Inside a prosthetic wrist, the hinged block can hold its bearings at one end only, because a torsion spring fills the other. Please design the piece that carries both bearings.

Measured along the hinge from mid-width: the block has a Ø9.5 bore from 5.8 to 14.4 mm. From there to -14.4 mm is the spring's room, and the spring's coils close to 10.2 mm inside when fully wound; they must not bind. The two bearings are bought bushes, 8 mm outside and 4 mm long, with their outer ends at plus and minus 14.4 mm. A Ø5.96 pin runs through them and must touch nothing else.

The bush at the spring's end takes up to 500 N when the wrist is locked. Keep it light. One per wrist, 300 wrists a year.

The piece is a tube that stands out of the block like a bracket. From the block's face to the middle of the far bush is 18.2 mm, so 500 N bends it with 9,100 N mm. With Ø9.53 outside and Ø7 inside the section modulus is 60 mm³ and the stress 150 MPa. That suits 7075, at a third of the weight of steel.

It is turned from bar, 28.8 mm long. The outside is 0.03 over the block's bore, for a press fit, and leaves 0.3 mm all round to the wound spring.

Each end is bored to 8 H7 over 4 mm, a press seat for a bush. The Ø7 bore between them leaves a shoulder that sets the bush's depth, and clears the pin by half a millimetre.

Seats reamed undersize would be too tight. A bush with 1 mm walls closes to 5.98 in a 7.98 bore, and the press into the block takes up to 0.02 more at that end, which would leave the 5.96 pin no play. ISO 3547 bushes are already oversize for an H7 bore, so both seats are 8 H7, 8.000 to 8.015. The same bush then stays at 5.98 or more in the block, and the pin has at least 0.02 of play.

The model, in build123d:

```python
"""Wrist sleeve."""

import math
from collections import namedtuple
from build123d import *

Turned = namedtuple("Turned", "outside inside edge cone", defaults=((), 0.3, 0))
PRESS = 0.03
LEAD_IN = 0.3
PITCH = {1.6: 0.35, 2: 0.4, 2.5: 0.45, 3: 0.5, 4: 0.7}  # ISO 261, coarse
CLEAR = {2: 2.2, 2.5: 2.7, 3: 3.2}  # ISO 273, fine
SINK = 2.24  # ISO 10642 head, in diameters
BARREL_HALF = 14.4
WRIST_BUSH_D, WRIST_BUSH_LENGTH, ARBOR_D = 8, 4, 9.5  # ISO 3547
BUSH_Y = BARREL_HALF - WRIST_BUSH_LENGTH
WRIST_SLEEVE = Turned([(ARBOR_D + PRESS, -BARREL_HALF, BARREL_HALF)],
                      [(WRIST_BUSH_D, -BARREL_HALF, -BUSH_Y), (7, -BUSH_Y, BUSH_Y), (WRIST_BUSH_D, BUSH_Y, BARREL_HALF)], 0.2)  # both seats H7: the bushes are oversize


def rod(at, along, d, length, mode=Mode.ADD):
    add(Solid.make_cylinder(d / 2, length, Plane(at, z_dir=along)), mode=mode)


def pilot(hole):
    """Diameter and depth of the drill that goes before a tap or a reamer."""
    if "tap" in hole.how:
        return round(hole.d - PITCH[hole.d], 2), hole.depth + 2 * PITCH[hole.d]
    return round(hole.d - 0.2, 1), hole.depth + 0.6


def mouth(hole):
    """Radius of a hole's countersink or lead-in."""
    return hole.d / 2 * {"sink": SINK, "sunk tap": 1.6}.get(hole.how, 1) + LEAD_IN * ("ream" in hole.how)


def drill(holes):
    for hole in holes:
        rod(hole.at, hole.along, CLEAR[hole.d] if hole.how == "sink" else hole.d, hole.depth, Mode.SUBTRACT)
        if "blind" in hole.how:
            rod(hole.at, hole.along, *pilot(hole), Mode.SUBTRACT)
        if (rim := mouth(hole)) > hole.d / 2:
            add(Solid.make_cone(rim, hole.d / 2 - 0.2, rim - hole.d / 2 + 0.2, Plane(hole.at, z_dir=hole.along)), mode=Mode.SUBTRACT)


def contour(steps, edge, sense, cone=0):
    """Points (radius, z) along turned steps, with their proud edges chamfered. sense: 1 outside, -1 in a bore."""
    points = []
    for k, (d, z0, z1) in enumerate(steps):
        for z, other, toward in ((z0, k - 1, 1), (z1, k + 1, -1)):
            drop = sense * (d - steps[other][0]) / 2 if 0 <= other < len(steps) else 2 * edge
            c = min(edge, drop / 2, (z1 - z0) / 4)
            points += [(d / 2 - sense * c, z), (d / 2, z + toward * c)][::toward] if c > 0 else [(d / 2, z)]
    if cone:
        d, z, _ = steps[0]
        points[:2] = (d / 2 - cone, z), (d / 2, z + cone / math.tan(math.radians(35)))
    return points


def turn(shape, mode=Mode.ADD):
    outer = contour(shape.outside, shape.edge, 1, shape.cone)
    inner = contour(shape.inside, min(shape.edge, LEAD_IN), -1)
    if not inner:
        inner = [(0, outer[0][1]), (0, outer[-1][1])]
    elif (floor := shape.inside[-1][2]) < outer[-1][1]:
        inner = [*inner[:-2], (shape.inside[-1][0] / 2, floor), (0, floor), (0, outer[-1][1])]
    with BuildSketch(Plane.XZ, mode=Mode.PRIVATE) as half:
        Polygon(*outer, *inner[::-1], align=None)
    revolve(half.sketch, Axis.Z, mode=mode)


shape = WRIST_SLEEVE
holes = ()

with BuildPart() as piece:
    turn(shape)
    drill(holes)

result = piece.part
```
